The user's thumb works a microlitre syringe through this part, fixed on the rear end of a 0.69 mm spring-hard stainless steel rod. It pushes with up to 4.3 N and is pulled back by its rim with about 1.4 N. The rod must keep its hardness where it leaves the button, since an unsteady thumb bends it there. Taking the rod's end face as datum, the syringe's finger flange lies 13 mm in front of it when empty, and fingers need at least 10 mm between the two. The syringe lies on a flat 5 mm from its axis, which the button must not overhang. Solvents are wiped off it daily. Plan for 10,000 a year.

The join must grip a thin rod without softening it where it bends. I let the rod pass right through and weld it with a laser spot on the top face. The 1.5 mm disc and a 0.3 mm collar put 1.8 mm between the weld and the collar's mouth, where the rod comes out.

The button is turned from 304 stainless, which welds well to the rod and stands the solvents. Its 0.7 mm hole is a close slip fit, and a 0.1 mm chamfer at the collar's mouth leads the rod in.

The disc is 9.4 mm across. That gives the thumb a seat and the fingers a rim to pull, and its 4.7 mm radius stays inside the 5 mm on which the syringe lies. Its underside stands 11.5 mm off the flange. The rim's edges are broken by 0.1 mm.

CAD program (CadQuery, mm):

```python
"""Thumb button, on the rod's axis, z, which runs to the rear. The rod's end face, the datum, is at z = 98.5."""

import cadquery as cq

EDGE = 0.1  # broken edges
BUTTON_D, BUTTON_T, BUTTON_FRONT = 9.4, 1.5, 97
COLLAR_D, COLLAR_L = 1.3, 0.3
BUTTON_BORE = 0.7  # the rod goes through, and is welded flush with the top

button = (
    cq.Workplane("XY", origin=(0, 0, BUTTON_FRONT))
    .circle(BUTTON_D / 2)
    .extrude(BUTTON_T)
    .edges("%CIRCLE")
    .chamfer(EDGE)
)
button = button.faces("<Z").workplane().circle(COLLAR_D / 2).extrude(COLLAR_L)
button = button.faces(">Z").workplane().hole(BUTTON_BORE)
button = button.faces("<Z").edges(cq.selectors.RadiusNthSelector(0)).chamfer(EDGE)

result = button
```
